This is the fixed housing of a compact air cylinder. x runs along the bore from the front face.
- Guide a 40 mm piston; its seal sweeps x 18.7 to 62.
- Front cover: spigot 39.92, O-ring at x 8.55, flange 41.8 from x 4.35 to 6.35, held by a DIN 472 ring 42 x 1.75.
- Rear cover: disc 37.92 from x 66.8 to 70.4, O-ring at x 68.6, held by a DIN 472 ring 38 x 1.5.
- 1/8 air fittings, 6.5 deep, feed both ends.
- Four M5 cap screws on a 40 square, from either end, heads sunk.
- Switches slide along any side: keel 4.8 wide, 4.1 deep; nut 6.1 wide, from 0.4 to 3.4 deep.
- Proof pressure 1.6 MPa; 2.0 kN on a ring.
- Room: 65 x 65 x 85 mm.
- 20,000 a year.

Switch grooves and a port rib run the whole length, so at this volume an extrusion in 6063-T6 pays for its die. It is sawn to 75 mm, then bored and milled.

The section is 52 mm square. A 15 mm rib rises to 31 mm over the axis, so a port sunk 10 mm deep with a flat-bottomed drill leaves 1 mm over the bore; a pointed drill would break through. Eight grooves, 6.4 wide and 4.5 deep, narrow to a 5.1 mouth that holds the nut. The nearest comes within 3.2 mm of the bore: 1.6 x 20 / 3.2 = 10 MPa at proof pressure.

Air drillings of 3 mm sit at x 12 and 65.6, between each O-ring and the seal's path, so the seal never crosses an edge in use. The front ring's groove is 1.25 mm deep and bears 2000 / (π x 43.25 x 1.25) = 12 MPa. The land outside it is 2.5 mm long, short of the 3.8 in DIN 472, but its shear is only 2000 / (π x 44.5 x 2.5) = 5.7 MPa.

Lead-ins at the seats protect the seals. The bore is roller-burnished, then hard anodised against wear.

The part in CadQuery (millimetres):

```python
"""Body."""

import math
import cadquery as cq

BORE = 40
LENGTH = 75
SQUARE = 52
BEVEL = 3.3
RIB_W = 15
RIB_TOP = 31  # over the axis
FACET_ANGLE = 24  # the facets beside the rib
FACET_R = 29.3
FACET_END = 16.6
PROFILE_R = 0.3  # every corner of the extrusion
GROOVE_AT = 11.6
GROOVE_W = 6.4
GROOVE_DEPTH = 4.5
GROOVE_MOUTH = 5.1
GROOVE_LIP = 0.5  # land of the lips; their undersides slope at 45 degrees
HOLE_PITCH = 40
HOLE_D = 5.5
COUNTERBORE_D = 9
COUNTERBORE_DEPTH = 7
COUNTERBORE_SINK = 9.4
PORT_D = 9.73
PORT_TAP = 8.6  # to the tip of a bottoming tap with 1.5 pitches of lead: 7.2 of full thread, for a fitting that goes in 6.5
PORT_DRILL = 8.6
PORT_DEPTH = 10  # leaves 1 of wall over the bore
PORT_SINK = 10.7
PORT_X = (12, LENGTH - 8)
ORIFICE_D = 3
ORIFICE_X = (PORT_X[0], PORT_X[1] - 1.4)  # inboard of each cover's O-ring
FRONT_RING = (44.5, 1.85, 1.75, 5.9, 4.1, 7.1)  # 42 x 1.75
REAR_RING = (40, 1.6, 1.5, 5.5, 3.7, 6.9)  # 38 x 1.5: its groove clears the rear port
EDGE = 0.3  # chamfer of turned edges
FRONT_SEAT_D = 42
FRONT_MARGIN = 2.5  # from the face to the ring's groove
FRONT_FLANGE = 2  # the seat ends short of the front port
FRONT_SEAT = FRONT_MARGIN + FRONT_RING[1] + FRONT_FLANGE
LEAD_IN = (0.35, 1)  # radial and axial, for the piston seal and the rod cover's O-ring
REAR_SEAT_D = 38
REAR_MARGIN = 3  # to DIN 472
REAR_FLANGE = 3.6
REAR_SEAT = REAR_MARGIN + REAR_RING[1] + REAR_FLANGE
SEAT_LEAD = (0.4, 0.7)  # radial and axial, for the head cover's O-ring, at the mouth and behind the groove
SHOULDER_D = 36.6  # between the bore and the rear seat
SHOULDER_T = 0.8
BORE_END = LENGTH - REAR_SEAT - SHOULDER_T


def facet_height(y):
    a = math.radians(FACET_ANGLE)
    return (FACET_R - y * math.sin(a)) / math.cos(a)


def mirrored(points):
    """The closed outline whose right half is given from the top down."""
    return [*points[::-1], *[(-u, v) for u, v in points], points[-1]]


def turned(angle, x, y):
    return cq.Location((0, 0, 0), (0, 0, 1), angle) * cq.Location((x, y, 0))


def body_section():
    """The outside of the extrusion."""
    half, mouth, wide = SQUARE / 2, GROOVE_MOUTH / 2, GROOVE_W / 2
    under_lip = GROOVE_LIP + wide - mouth
    groove = [(mouth, 1), (mouth, -GROOVE_LIP), (wide, -under_lip), (wide, -GROOVE_DEPTH)]
    outline = [(RIB_W / 2, RIB_TOP), (RIB_W / 2, facet_height(RIB_W / 2)), (FACET_END, facet_height(FACET_END)),
               (FACET_END + half - facet_height(FACET_END), half), (half - BEVEL, half), (half, half - BEVEL),
               (half, BEVEL - half), (half - BEVEL, -half)]
    places = [turned(side, at, half) for side in (90, 180, 270) for at in (-GROOVE_AT, GROOVE_AT)]
    places += [turned(lean, 0, FACET_R) for lean in (-FACET_ANGLE, FACET_ANGLE)]
    return (
        cq.Sketch()
        .polygon(mirrored(outline))
        .push(places)
        .polygon(mirrored(groove), mode="s")
        .reset()
        .vertices()
        .fillet(PROFILE_R)
        .reset()
    )


def front_outline():
    """From the front face, as (depth, radius): snap ring groove, the flange's seat, lead-in, the bore and its end."""
    seat, groove, behind = FRONT_SEAT_D / 2, FRONT_RING[0] / 2, FRONT_MARGIN + FRONT_RING[1]
    return [(0, seat + EDGE), (EDGE, seat), (FRONT_MARGIN, seat), (FRONT_MARGIN, groove), (behind, groove), (behind, seat), (FRONT_SEAT, seat),
            (FRONT_SEAT, BORE / 2 + LEAD_IN[0]), (FRONT_SEAT + LEAD_IN[1], BORE / 2), (BORE_END, BORE / 2), (BORE_END, SHOULDER_D / 2)]


def rear_outline():
    """From the rear face, as (depth, radius): lead-in, snap ring groove, second lead-in, seat, shoulder."""
    seat, groove, behind = REAR_SEAT_D / 2, REAR_RING[0] / 2, REAR_MARGIN + REAR_RING[1]
    return [(0, seat + SEAT_LEAD[0]), (SEAT_LEAD[1], seat), (REAR_MARGIN, seat), (REAR_MARGIN, groove), (behind, groove),
            (behind, seat + SEAT_LEAD[0]), (behind + SEAT_LEAD[1], seat), (REAR_SEAT, seat), (REAR_SEAT, SHOULDER_D / 2)]


rear = [(LENGTH - x, r) for x, r in rear_outline()]
bore = (
    cq.Workplane("XY")
    .polyline([(0, 0), (LENGTH, 0), *rear, *front_outline()[::-1]])
    .close()
    .revolve(360, (0, 0, 0), (1, 0, 0))
)
body = cq.Workplane("YZ").placeSketch(body_section()).extrude(LENGTH).cut(bore)

for end in (cq.Workplane("ZY"), cq.Workplane("YZ", origin=(LENGTH, 0, 0))):
    body = (
        body.copyWorkplane(end)
        .rarray(HOLE_PITCH, HOLE_PITCH, 2, 2)
        .cboreHole(HOLE_D, COUNTERBORE_D, COUNTERBORE_DEPTH, LENGTH)
    )
    body = (
        body.copyWorkplane(end)
        .rarray(HOLE_PITCH, HOLE_PITCH, 2, 2)
        .cskHole(COUNTERBORE_D, COUNTERBORE_SINK, 90, 1)
    )

rib = cq.Workplane("XY", origin=(0, 0, RIB_TOP))
ports = [(x, 0) for x in PORT_X]
orifices = [(x, 0) for x in ORIFICE_X]
body = body.copyWorkplane(rib).pushPoints(ports).cskHole(PORT_D, PORT_SINK, 90, PORT_TAP)
body = body.copyWorkplane(rib).pushPoints(ports).hole(PORT_DRILL, PORT_DEPTH)
body = body.copyWorkplane(rib).pushPoints(orifices).hole(ORIFICE_D, RIB_TOP)

result = body
```
